In a three-jaw gripper this part turns the piston's stroke into jaw travel, 5 mm for 5 mm. The piston pulls with 660 N to shut and pushes with 750 N to open.

Heights are from the gripper's seat, jaws shut. Three steel jaws stand at 120°. Each has a slanted T-slot at 45°, 10.2 wide and 3 thick behind a throat of 5; the slots' outer faces meet on the axis at 57.5 mm. The part passes down through a sealed 14 mm bore, from 32.5 to 27 mm, and seats on the piston at 20 mm. There an M6 bolt comes up from below, and a 1.5 mm spring pin, 5.2 off the axis on the line of one jaw, stops it turning.

Room: a pocket with its floor at 32.5 mm, 18 across, with three arms 10 wide reaching 26 mm out. A cover lies at 49.5 mm, and the part rises 5 mm. Greased; chips may get in. Make 1,000 a year.

Each ramp carries up to a third of the opening push, 250 N along the axis, which at 45° becomes 250 × √2 = 354 N on the sliding face. It slides at every grip, so the faces must be hard over a tough core: 16MnCr5, turned and tapped, arms and hooks milled, arms case-hardened, stem and hook flanks ground.

Three arms 9.6 wide reach 22 mm out. Their outer ends are cut at 45°, and a groove in each flank leaves a T-head 2.8 thick on a web of 4. The head has 0.2 mm of play in the jaw's slot, so it slides without binding, at the cost of 0.28 mm of jaw travel. The web clears the 5 mm throat, so only ground faces touch.

The top is at 44 mm, which leaves 0.5 mm under the cover when open, and the arms start 0.5 mm above the pocket's floor. The stem is 13.94, guided in its 14 mm bore. The M6 thread for the piston's bolt is 8.6 mm deep.

The model, in FreeCAD:

```python
"""Wedge."""

import math
import FreeCAD as App
import Part
from FreeCAD import Vector

CORE = {3: 2.5, 4: 3.3, 5: 4.2, 6: 5, 8: 6.8, 10: 8.5, 14: 12.5}
POINT = 140  # carbide drills
LEAD = 0.3  # lead-in of small holes
EDGE = 0.5  # chamfer of edges, and lead-in of seats
RAMP_ANGLE, RAMP_APEX = 45, 57.5  # the three ramps meet on the axis
HOOK_T = 3
HOOK_PLAY = 0.2
ARM_W, WEB_W, ARM_LOW, ARM_HIGH, WEDGE_D, CROTCH_R = 9.6, 4, 33, 44, 44, 10
UNDERCUT_D, UNDERCUT_H, UNDERCUT_END = 10, 4.5, 24  # the grooves behind each T-head, and their end up the ramp
STEM_D, STEM_END, STEM_TAP = 13.94, 20, (6, 8.6, 10.5)  # metric thread, its depth, the core drill's depth
PIN_D, PIN_L, PIN_R, PIN_IN_PISTON = 1.5, 8, 5.2, 2.4  # ISO 8752 1.5 x 8
SIDES = (1, -1)
Z = Vector(0, 0, 1)
RAMP = App.Placement(Vector(0, 0, RAMP_APEX), App.Rotation(Vector(0, 1, 0), RAMP_ANGLE) * App.Rotation(Z, 90))  # Y runs up the ramp
RAMP_ZERO = RAMP_APEX * math.sin(math.radians(RAMP_ANGLE))  # from the ramp's point nearest the seat's centre up to its apex


def turned(*corners):
    """A round piece about Z from its half section, as radius and height."""
    points = [Vector(r, 0, z) for r, z in corners]
    return Part.Face(Part.makePolygon(points + points[:1])).revolve(Vector(0, 0, 0), Z, 360)


def drill_point(d):
    """The height of a drill's point."""
    return d / 2 / math.tan(math.radians(POINT / 2))


def wedge_outline(reach):
    """Three arms with round ends and filleted crotches."""
    w = ARM_W / 2
    end = math.sqrt(reach**2 - w**2)
    centre = (w + CROTCH_R) / math.sin(math.radians(60))  # of the crotch fillet, from the axis
    start = centre / 2
    crotch = Vector(math.cos(math.radians(60)), math.sin(math.radians(60)), 0) * (centre - CROTCH_R)
    next_start = App.Rotation(Z, 120).multVec(Vector(start, -w, 0))
    arm = [
        Part.LineSegment(Vector(start, -w, 0), Vector(end, -w, 0)).toShape(),
        Part.Arc(Vector(end, -w, 0), Vector(reach, 0, 0), Vector(end, w, 0)).toShape(),
        Part.LineSegment(Vector(end, w, 0), Vector(start, w, 0)).toShape(),
        Part.Arc(Vector(start, w, 0), crotch, next_start).toShape(),
    ]
    return Part.Face(Part.Wire([e.rotated(Vector(0, 0, 0), Z, 120 * k) for k in range(3) for e in arm]))


def undercut(side):
    """A groove with a round upper end, in the ramp's frame; its lower end is open."""
    x = side * (WEB_W + UNDERCUT_D) / 2
    r = UNDERCUT_D / 2
    top = UNDERCUT_END - RAMP_ZERO
    low = top - WEDGE_D
    z = HOOK_PLAY / 2 - HOOK_T
    a, b, c, d = Vector(x - r, top, z), Vector(x - r, low, z), Vector(x + r, low, z), Vector(x + r, top, z)
    outline = Part.Wire([
        Part.LineSegment(a, b).toShape(),
        Part.LineSegment(b, c).toShape(),
        Part.LineSegment(c, d).toShape(),
        Part.Arc(d, Vector(x, top + r, z), a).toShape(),
    ])
    return Part.Face(outline).extrude(Vector(0, 0, -UNDERCUT_H))


wedge = wedge_outline(WEDGE_D / 2).extrude(Vector(0, 0, ARM_HIGH - ARM_LOW)).translated(Vector(0, 0, ARM_LOW))
stem = turned(
    (0, STEM_END),
    (STEM_D / 2 - EDGE, STEM_END),
    (STEM_D / 2, STEM_END + EDGE),
    (STEM_D / 2, ARM_LOW),
    (0, ARM_LOW),
)
wedge = wedge.fuse(stem).removeSplitter()

above_ramp = Part.makeBox(2 * ARM_W, 2 * RAMP_APEX, ARM_W, Vector(-ARM_W, -RAMP_APEX, -HOOK_PLAY / 2))
grooves = [undercut(side) for side in SIDES]  # a groove in each flank leaves the T-head on its web
for k in range(3):
    ramp = App.Placement(Vector(0, 0, 0), App.Rotation(Z, 120 * k)) * RAMP
    for tool in [above_ramp] + grooves:
        wedge = wedge.cut(tool.transformed(ramp.toMatrix()))

tap_d, tap_depth, tap_drilled = STEM_TAP
core_d = CORE[tap_d]
tapped = turned(
    (0, STEM_END),
    (tap_d / 2 + LEAD, STEM_END),
    (tap_d / 2, STEM_END + LEAD),
    (tap_d / 2, STEM_END + tap_depth),
    (core_d / 2, STEM_END + tap_depth),
    (core_d / 2, STEM_END + tap_drilled),
    (0, STEM_END + tap_drilled + drill_point(core_d)),
)
wedge = wedge.cut(tapped)

pin_end = STEM_END + PIN_L - PIN_IN_PISTON + LEAD
pin_hole = turned(
    (0, STEM_END),
    (PIN_D / 2, STEM_END),
    (PIN_D / 2, pin_end),
    (0, pin_end + drill_point(PIN_D)),
)
wedge = wedge.cut(pin_hole.translated(Vector(PIN_R, 0, 0)))

result = wedge.removeSplitter()
Part.show(result)
```
